This carriage holds a mower's blade motor in a dry space and moves it up and down. The datum is the disc's axis at blade height, y toward the rear. The motor, 57 mm across and 80 mm high, comes from below with a metal plate whose top is at z = 28; four 3.5 mm screws at 33.5 mm radius, on the diagonals, hold the plate. The cup rises through a 90 mm hole in the chassis, sealed by a rubber bellows with a 83.7 mm cuff. Rods of 7.9 mm stand at x = ±50, y = 78. A lift nut with 10.2 mm barrel and 22 mm flange at y = 88 pushes with 120 N. The frame stops the carriage at z = 124 and z = 162. A 10 × 4 mm magnet belongs at y = −47, z = 154. A stump can tilt it with 27 N m. The motor runs warm. Yearly need: 10,000.

Warmth and this tilt rule out polypropylene, so I mould the carriage in PA6-GF30. Nylon swells with moisture, and the guides must allow for that.

The cup is 84 mm outside with walls near 2.8 mm, which leaves 3 mm in the chassis hole. Its 4.5 mm floor has a 57.5 mm bore for the motor, and a rebate of 60.1 × 2.7 mm for an O-ring that the plate closes.

A 4 mm arm with upright ribs reaches back to rods and nut. On one rod, a boss holds two flanged plastic bushes, 28 mm between middles: 27 N m / 28 mm = 964 N each, or 12 MPa for a moment. Their flanges land on the frame at both ends of travel. The other rod runs in a slot of 9.6 × 8.15 mm. It stops the cup from turning, but leaves 0.85 mm each way for swelling. A groove under the arm grips the bellows.

The model, in FreeCAD:

```python
"""Motor cup. Houses the blade motor; its arm rides on the left rod in two bushes, on the right one in a slot, and carries the lift nut."""

import math
import FreeCAD as App
import Part
from FreeCAD import Vector

MAGNET_D, MAGNET_H = 10, 4
PRESS_FIT = 0.08  # a bush's moulded seat is this much under the bush's outside
PILOT = {2.9: 2.3, 3.5: 2.7, 4.2: 3.2}  # holes for thread-forming screws
CUT_RANGE = (30, 80)
SHIELD_SCREW_R = 33.5
BLADE_MOTOR_D = 57
CUP_R, CUP_WALL, CUP_Z, ARM_Z, CUP_TOP = 42, 3, (28, 32.5), (131, 135), 145
ROD = (50, 78)
LIFT_Y = 88
ROD_SLOT = (9.6, 8.15)  # the right rod only keeps the cup from turning, so that the arm may swell
FRAME_T = 3
FRAME_Z = (151, 245)
BUSH = (8, 10, 10, 15, 1)
GUIDE_Z = (FRAME_Z[0] + FRAME_T - CUT_RANGE[0] + BUSH[4], FRAME_Z[1] - FRAME_T - CUT_RANGE[1] - BUSH[4])  # the bushes' flanges end the stroke
HOME_MAGNET = (0, -47, 154)


def polar(r, angle):
    return r * math.cos(math.radians(angle)), r * math.sin(math.radians(angle))


def flipped(points):
    return [(-p[0], *p[1:]) for p in points]


def both(points):
    """The places given, and those on the other side."""
    return list(points) + flipped(points)


def whole(half):
    """A closed outline from its left half."""
    return list(half) + flipped([p for p in half[::-1] if p[0]])


def between(a, b, share):
    return tuple(u + (v - u) * share for u, v in zip(a, b))


def grown(points, by):
    """An outline of corners (u, v, radius), moved outward."""
    turn = math.copysign(1, sum(a[0] * b[1] - a[1] * b[0] for a, b in zip(points, points[1:] + points[:1])))
    out = []
    for a, p, b in zip(points[-1:] + points[:-1], points, points[1:] + points[:1]):
        m, n = ((Vector(*v[:2]) - Vector(*u[:2])).normalize().cross(Vector(0, 0, turn)) for u, v in ((a, p), (p, b)))
        q = Vector(*p[:2]) + (m + n) * (by / (1 + m.dot(n)))
        out.append((q.x, q.y, max(p[2] + by * math.copysign(1, m.cross(n).z * turn), 0.3)))
    return out


def outline(corners, z):
    """A wire at height z from corners (u, v, radius); a radius of 0 stays sharp."""
    path = []
    for a, p, b in zip(corners[-1:] + corners[:-1], corners, corners[1:] + corners[:1]):
        at = Vector(p[0], p[1], z)
        m, n = ((Vector(q[0], q[1], z) - at).normalize() for q in (a, b))
        half = m.getAngle(n) / 2
        leg, bulge = p[2] / math.tan(half), p[2] / math.sin(half) - p[2]
        path.append((at + m * leg, at + (m + n).normalize() * bulge, at + n * leg))
    edges = []
    for (start, middle, end), following in zip(path, path[1:] + path[:1]):
        if (start - end).Length > 1e-6:
            edges.append(Part.Arc(start, middle, end).toShape())
        edges.append(Part.LineSegment(end, following[0]).toShape())
    return Part.Wire(edges)


def oblong(width, length, radius, at=(0, 0)):
    return [(at[0] + i * width / 2, at[1] + j * length / 2, radius) for i, j in ((1, -1), (1, 1), (-1, 1), (-1, -1))]


def prism(corners, z0, z1, draft):
    """The outline carried from z0 to z1, narrowing by the draft."""
    end = grown(corners, -abs(z1 - z0) * math.tan(math.radians(draft)))
    return Part.makeLoft([outline(corners, z0), outline(end, z1)], True, True)


def post(at, d, z0, z1, draft=0, seam=0):
    """A round of diameter d at z0, narrowing toward z1 by the draft; its seam lies at the angle given."""
    height = abs(z1 - z0)
    base = Vector(at[0], at[1], min(z0, z1))
    if not draft:
        return Part.makeCylinder(d / 2, height, base)
    radii = [d / 2, d / 2 - height * math.tan(math.radians(draft))]
    if z1 < z0:
        radii.reverse()
    cone = Part.makeCone(radii[0], radii[1], height, base)
    if seam:
        cone.rotate(base, Vector(0, 0, 1), seam)
    return cone


def turned(profile):
    """A solid of revolution about z from corners (r, z)."""
    points = [Vector(r, 0, z) for r, z in profile]
    return Part.Face(Part.makePolygon(points + points[:1])).revolve(Vector(0, 0, 0), Vector(0, 0, 1), 360)


def rib(a, b, width, z0, z1, draft=0.6):
    """A rib from a to b that stands on z0."""
    a, b = Vector(*a), Vector(*b)
    side = (b - a).normalize().cross(Vector(0, 0, width / 2))
    return prism([(p.x, p.y, 0) for p in (a + side, b + side, b - side, a - side)], z0, z1, draft)


ORING_DEPTH = 1.5
ORING_REBATE = 2.7
SHIELD_SCREWS = [polar(SHIELD_SCREW_R, 45 + 90 * k) for k in range(4)]


def cup_form(wall):
    """The cup as a solid body set in by wall; its outside ends under the arm."""
    return post((0, 0), 2 * (CUP_R - 0.9 * wall), ARM_Z[0] + 5 * wall, CUP_Z[0] + wall * (CUP_Z[1] - CUP_Z[0]) / CUP_WALL, 0.55)


STEPPER_SCREW_NP = 16  # circle of the nut's four screw holes
NUT_SCREWS = both([(STEPPER_SCREW_NP / 2, LIFT_Y)])

(x, y), (a0, a1), (g0, g1), (_, magnet_y, magnet_z) = ROD, ARM_Z, GUIDE_Z, HOME_MAGNET
seat = BUSH[2] - BUSH[4] + 0.3
arm = whole([(40, -52, 30), (x + 9, y - 4, 30), (x + 9, y + 10, 8), (12, LIFT_Y + 14, 20)])

cup = cup_form(0).multiFuse([post((0, 0), 2 * CUP_R, a0, CUP_TOP, 1, seam=-90), prism(arm, a0, a1, 2)]).removeSplitter()
bosses = [post(at, 16, a0, z, 0.6) for at in both([ROD]) for z in (g0, g1)]
bosses.append(post((0, LIFT_Y), 14, a0, a0 - 5, 1))
bosses += [post(at, 6, a0, a0 - 5, 1, seam=180 if at[0] > 0 else 0) for at in NUT_SCREWS]
cup = cup.multiFuse(bosses).removeSplitter()
ribs = [rib(a, b, 2.4, a1 - 1, CUP_TOP - 1) for s in (1, -1) for a, b in (((s * 38, 12), (s * x, y - 6)), ((s * 15, 37), (s * 15, LIFT_Y + 8)), ((s * 15, y), (s * (x - 6), y)))]
cup = cup.multiFuse(ribs).removeSplitter()
cup = cup.fuse(turned([(CUP_R + 1.85, a0), (CUP_R + 2, a0 - 6), (CUP_R + 2.6, a0 - 7), (CUP_R + 3.9, a0 - 7), (CUP_R + 4.1, a0)])).removeSplitter()
cup = cup.cut(cup_form(CUP_WALL))
cup = cup.fuse(post((0, magnet_y), 13.6, a0, magnet_z, 0.6)).removeSplitter()
cup = cup.cut([post((0, magnet_y), 9, magnet_z, a1, 0.6), post((0, magnet_y), MAGNET_D + 0.15, magnet_z, magnet_z - MAGNET_H, 0.6)])
shield_posts = [post(at, 7.6, CUP_Z[1] - 1, CUP_Z[0] + 14, 1) for at in SHIELD_SCREWS]
shield_ribs = [rib(between((0, 0), at, 1.08), between((0, 0), at, 1.17), 2.4, CUP_Z[1] - 1, CUP_Z[0] + 12) for at in SHIELD_SCREWS]
cup = cup.multiFuse(shield_posts + shield_ribs).removeSplitter()
cup = cup.cut([post(at, PILOT[3.5] + 0.1, CUP_Z[0], CUP_Z[0] + 12, 0.5) for at in SHIELD_SCREWS] + [post(at, PILOT[2.9] + 0.05, a1, a0 - 5, 0.5) for at in NUT_SCREWS])
cup = cup.cut(prism(oblong(10.6, 30, 5.2, (0, LIFT_Y + 9.7)), a1, a0 - 5, 0.6))
# The motor comes up through the floor; an O-ring in a rebate seals round it, and the motor plate closes the rebate
cup = cup.cut([post((0, 0), BLADE_MOTOR_D + 0.5, *CUP_Z, 0.6), post((0, 0), BLADE_MOTOR_D + 2 * ORING_DEPTH + 0.1, CUP_Z[0], CUP_Z[0] + ORING_REBATE, 0.6)])
cup = cup.cut([post(ROD, BUSH[1] - PRESS_FIT, g0, g0 + seat), post(ROD, BUSH[1] - PRESS_FIT, g1 - seat, g1), post(ROD, 9.2, g1 - seat, g0 + seat, 0.6)])
cup = cup.cut([prism(oblong(*ROD_SLOT, 3, (-x, y)), a1, z, -0.6) for z in (g0, g1)])

result = cup.removeSplitter()
Part.show(result)
```
